We need the piece that joins a pool ladder's step to its upright rail. Take the rail's axis as zero; the rail is a 43 mm tube with a thin wall.

The step is a steel channel 78 mm wide and 22 mm high, with 4 mm outside corners, open 54 mm wide underneath. It ends in a flat tab, 32 mm wide, whose face stands 24.5 mm from zero. Beside the tab two horns, the outer 11 mm of each side, run on to 9.5 mm from zero. One M8 bolt passes through rail, your piece and tab, 1.5 mm below the step's mid-height, and clamps with about 1.3 kN. Its nut sits behind the tab and is reached from below.

Each end carries 750 N, mostly through the horns. With only one bolt, your piece must stop the step turning. It may cover the step up to 60 mm from zero. Chlorinated water; 60,000 a year.

Sixty thousand a year in chlorinated water points to an injection moulding. I use PA6-GF30, drawn along the bolt with 0.6° of draft.

The cap is a box 86 × 30 mm and 31 mm long that slips over the step's end. Its outer face stops 4 mm short of the rail's axis, so a hollow seat of 21.5 mm radius wraps nearly half the tube. That wrap stops the step turning about its bolt. Between tube and tab the seat is 3 mm thick. Two 2 mm ribs, 14 mm either side of centre, back the tab near its edges.

The horns rest on the cap's floor. The pocket has 0.7 mm of play at its mouth, and narrows until its floor meets the horns' tips. Walls are about 3.5 mm. A notch in the floor, 36 mm wide and 7.5 mm deep from the mouth, lets the spanner in; beyond it the floor runs on under the tab.

The model, in CadQuery:

```python
"""End cap. The right-hand cap, about the rail's axis; turned half round it is the left-hand one."""

import cadquery as cq
from math import radians, tan

TUBE_D = 43
BOLT_HOLE = 8.5  # clears M8; tightened a quarter turn past snug, the tube's wall is the spring under the head
TREAD_W, TREAD_H = 78, 22
TREAD_T, TREAD_R = 2, 2  # sheet and inside bend radius
HORN_L = 15  # the sides run on past the tab, and rest in the cap beside the rail
BOLT_DROP = 1.5  # below the tread's middle: hole and washer clear the tab's bend
CAP_L, CAP_W, CAP_H, CAP_R = 31, 86, 30, 6
CAP_SETBACK = 4  # outer face to the rail's axis; the seat wraps the rail and keeps the tread level
CAP_WALL, CAP_PLAY = 3.5, 0.7  # slips over the tread; the bolt clamps it
CAP_WINDOW, CAP_SILL = 36, 3  # lets a spanner reach the nut from below; the floor runs on under the tab
CAP_SEAT = 3  # between rail and tab
CAP_RIB, CAP_RIB_Y, CAP_FILLET = 2, 14, 1
DRAFT = 0.6
TUBE_R = TUBE_D / 2
TAPER = tan(radians(DRAFT))


def rounded_rect(width, height, radius):
    return cq.Sketch().rect(width, height).vertices().fillet(radius)


def cap_window():
    length = 2 * (CAP_SETBACK + CAP_L - TUBE_R - CAP_SEAT - CAP_SILL)
    return (
        cq.Workplane("XY", origin=(mouth, 0, 0))
        .placeSketch(rounded_rect(length, CAP_WINDOW, CAP_WALL))
        .extrude(-CAP_H)
    )


mouth = -CAP_SETBACK - CAP_L
stop = -TUBE_R - CAP_SEAT
behind = TUBE_R + CAP_SEAT - CAP_SETBACK - CAP_WALL

cap = (
    cq.Workplane("YZ", origin=(mouth, 0, 0))
    .placeSketch(rounded_rect(CAP_W, CAP_H, CAP_R))
    .extrude(CAP_L, taper=DRAFT)
    .faces(">X")
    .edges()
    .fillet(CAP_WALL)
)

# the play is above: the floor carries the horns
pocket_z = CAP_PLAY / 2 - (CAP_L - CAP_WALL - behind + HORN_L) * TAPER
pocket = (
    cq.Workplane("YZ", origin=(mouth, 0, pocket_z))
    .placeSketch(rounded_rect(TREAD_W + CAP_PLAY, TREAD_H + CAP_PLAY, TREAD_R + TREAD_T))
    .extrude(CAP_L - CAP_WALL, taper=DRAFT)
    .faces(">X")
    .edges()
    .fillet(CAP_FILLET)
)
cap = cap.cut(pocket)

# the seat's back and the ribs stop the tread's tab
seat = (
    cq.Workplane("XY", origin=(0, 0, -(CAP_H - CAP_WALL) / 2))
    .circle(TUBE_R + CAP_WALL)
    .extrude(CAP_H - CAP_WALL)
    .intersect(
        cq.Workplane("XY", origin=(stop, 0, 0)).box(behind, CAP_W, 2 * CAP_H, centered=(False, True, True))
    )
)
cap = cap.union(seat).edges("%ELLIPSE").fillet(CAP_FILLET)

ribs = (
    cq.Workplane("YZ", origin=(stop, 0, 0))
    .pushPoints([(-CAP_RIB_Y, 0), (CAP_RIB_Y, 0)])
    .rect(CAP_RIB, CAP_H - CAP_WALL)
    .extrude(behind, taper=-DRAFT)
)
rail = cq.Workplane("XY", origin=(0, 0, -CAP_H / 2)).circle(TUBE_R).extrude(CAP_H)
bolt = cq.Workplane("YZ", origin=(mouth, 0, -BOLT_DROP)).circle(BOLT_HOLE / 2).extrude(CAP_L)

result = cap.union(ribs).cut(rail).cut(cap_window()).cut(bolt)
```
